We need the foot of a 2 kg boat pump, which holds it to a floor or shelf.

Datum: the mounting surface, below the pump's axis, at the middle of your part.

- The motor's can is a mild steel tube, 75 mm in diameter. Its axis lies 42 mm up, and it reaches from 61 mm ahead of the datum to 40 mm behind. You get it bare and empty.
- Boats have 5 mm screws in one of two patterns: 78 mm across by 46 mm along, or 91 by 51 mm, drilled by hand.
- Worst load: 150 N in any direction on a hose, either on the axis 168 mm ahead, or 80 mm ahead, 76 mm to one side and 34 mm up.
- Salt damp, and floors that are not quite flat.
- 20,000 a year.

The foot must hold a round can 4.5 mm above the floor and suit two screw patterns. At this volume one pressing of 1.5 mm mild steel is cheapest. It is blanked, formed in one hit and pierced, and since the can comes bare and empty it can be spot welded on and painted afterwards.

The middle rises into a saddle with a cradle of the can's own radius, about 23 mm wide. A raised rib on each side stiffens it. Only four corner pads touch the floor; the cross between them stands 1 mm higher, so a slight hump does not rock the pump.

Each corner has one waisted slot, 7 mm wide, which takes 73 to 82 mm and 88 to 94 mm across. That makes the plate 108 x 76 mm.

The weak point is the sheet beside a screw: I estimate that a 150 N lift on a hose just brings it to yield.

CAD program (FreeCAD, mm):

```python
"""Bracket."""

import FreeCAD as App
import Part
from FreeCAD import Vector
from math import radians, sqrt, tan

AXIS_HEIGHT = 42
MOTOR_R = 37.5
BRACKET_W = 108
BRACKET_L = 76
BRACKET_T = 1.5
BRACKET_CORNER_R = 7
PAD_X, PAD_Y, PAD_STEP, FORM_R, FORM_MARGIN = 29, 14.5, 1, 1.2, 20
SADDLE_W, SADDLE_L, SADDLE_H, SADDLE_DRAFT, RIB_X, RIB_H = 57, 36, 5, 28, 22.5, 7.5
FOOT_SLOT_W, FOOT_SLOTS = 7, ((36.5, 41, 23), (44, 47, 25.5))  # from x, to x, y


def slope(length, angle):
    return length * tan(radians(angle))


def rounded_rect(width, length, radius, z=0):
    x, y = width / 2 - radius, length / 2 - radius
    arcs = [
        Part.makeCircle(radius, Vector(cx, cy, z), Vector(0, 0, 1), angle, angle + 90)
        for cx, cy, angle in ((x, y, 0), (-x, y, 90), (-x, -y, 180), (x, -y, 270))
    ]
    edges = []
    for i, arc in enumerate(arcs):
        edges.append(Part.makeLine(arcs[i - 1].Vertexes[-1].Point, arc.Vertexes[0].Point))
        edges.append(arc)
    return Part.Wire(edges)


def tapered_block(width, length, radius, start, end, angle):
    """Rounded block that narrows from z = start to z = end."""
    inset = slope(abs(end - start), angle)
    return Part.makeLoft(
        [
            rounded_rect(width, length, radius, start),
            rounded_rect(width - 2 * inset, length - 2 * inset, radius - inset, end),
        ],
        True,
        True,
    )


def edges_in(shape, *limits):
    """Edges with their centre between (x, y, z) and (x, y, z)."""
    box = App.BoundBox(*limits)
    return [e for e in shape.Edges if box.isInside(e.CenterOfMass)]


def bracket_relief(t):
    """All that lies under the bracket's lower face (t = 0) or upper face: corner pads, a raised cross, and a ribbed saddle for the motor."""
    convex, concave = FORM_R + t, FORM_R + BRACKET_T - t
    level, floor, crest = PAD_STEP + t, SADDLE_H + t, RIB_H + t
    grown, rib, pad = slope(t, (90 - SADDLE_DRAFT) / 2), RIB_X - slope(t, 22.5), slope(t, 15)
    root = rib - crest + floor  # inner foot of the rib
    trough_r = MOTOR_R + BRACKET_T - t
    trough = sqrt(trough_r ** 2 - (AXIS_HEIGHT - floor) ** 2)  # half width at the floor

    def at_root(e):
        return abs(abs(e.CenterOfMass.x) - root) < 0.01

    def lengthwise(shape):
        return [e for e in shape.Edges if abs(e.CenterOfMass.y) < 0.01]

    points = [
        Vector(x, -SADDLE_L, z)
        for x, z in (
            (trough, floor), (root, floor), (rib, crest), (SADDLE_W, crest), (SADDLE_W, level),
            (-SADDLE_W, level), (-SADDLE_W, crest), (-rib, crest), (-root, floor), (-trough, floor),
        )
    ]
    arc = Part.Arc(points[-1], Vector(0, -SADDLE_L, AXIS_HEIGHT - trough_r), points[0])
    section = Part.Face(Part.Wire(Part.makePolygon(points).Edges + [arc.toShape()]))
    saddle = section.extrude(Vector(0, 2 * SADDLE_L, 0))
    saddle = saddle.makeFillet(
        convex,
        [e for e in lengthwise(saddle) if abs(e.CenterOfMass.x) < RIB_X + 1 and not at_root(e)],
    )
    saddle = saddle.makeFillet(concave, [e for e in lengthwise(saddle) if at_root(e)])
    envelope = tapered_block(
        SADDLE_W + 2 * grown, SADDLE_L + 2 * grown, 6 + grown, level, level + RIB_H, SADDLE_DRAFT
    )
    saddle = saddle.common(envelope).removeSplitter()
    # the saddle's upper rim, without the lines that run along the trough
    rim = [
        e for e in saddle.Edges
        if e.BoundBox.ZMin > level + 1
        and (abs(e.CenterOfMass.y) > 1 or abs(e.CenterOfMass.x) > RIB_X + 2)
    ]
    saddle = saddle.makeFillet(convex, rim)

    width, length = BRACKET_W + FORM_MARGIN, BRACKET_L + FORM_MARGIN
    steps = Part.makeBox(width, length, level + 10, Vector(-width / 2, -length / 2, -10))
    pocket = tapered_block(
        BRACKET_L - 2 * pad, BRACKET_L - 2 * pad, 6 - pad, level, level - PAD_STEP, 60
    )
    for x in (-PAD_X - BRACKET_L / 2, PAD_X + BRACKET_L / 2):
        for y in (-PAD_Y - BRACKET_L / 2, PAD_Y + BRACKET_L / 2):
            steps = steps.cut(pocket.translated(Vector(x, y, 0)))
    for height, radius in ((level, convex), (t, concave)):
        ridges = edges_in(
            steps,
            -BRACKET_W / 2, -BRACKET_L / 2, height - 0.01,
            BRACKET_W / 2, BRACKET_L / 2, height + 0.01,
        )
        steps = steps.makeFillet(radius, ridges)

    # the saddle's foot
    reach = PAD_X + 1
    relief = steps.fuse(saddle).removeSplitter()
    foot = edges_in(relief, -reach, -reach, level - 0.01, reach, reach, level + 0.01)
    return relief.makeFillet(concave, foot)


def foot_slots():
    """Four waisted slots, each for two hole patterns."""
    r = FOOT_SLOT_W / 2
    slots = []
    for start, end, y in FOOT_SLOTS:
        a, b = Vector(start, y - r, 0), Vector(end, y - r, 0)
        c, d = Vector(end, y + r, 0), Vector(start, y + r, 0)
        outline = Part.Wire([
            Part.makeLine(a, b),
            Part.Arc(b, Vector(end + r, y, 0), c).toShape(),
            Part.makeLine(c, d),
            Part.Arc(d, Vector(start - r, y, 0), a).toShape(),
        ])
        slots.append(Part.Face(outline).extrude(Vector(0, 0, 2 * RIB_H)))
    slot = slots[0].fuse(slots[1]).removeSplitter()
    waist = edges_in(slot, 40, 21, 1, 45, 27, 2 * RIB_H - 1)
    slot = slot.makeFillet(3, waist)
    slot = slot.fuse(slot.mirror(Vector(0, 0, 0), Vector(1, 0, 0)))
    return slot.fuse(slot.mirror(Vector(0, 0, 0), Vector(0, 1, 0)))


bracket = (
    Part.Face(rounded_rect(BRACKET_W, BRACKET_L, BRACKET_CORNER_R))
    .extrude(Vector(0, 0, 2 * RIB_H))
    .cut(foot_slots())
    .common(bracket_relief(BRACKET_T))
    .cut(bracket_relief(0))
    .removeSplitter()
)

result = bracket
Part.show(result)
```
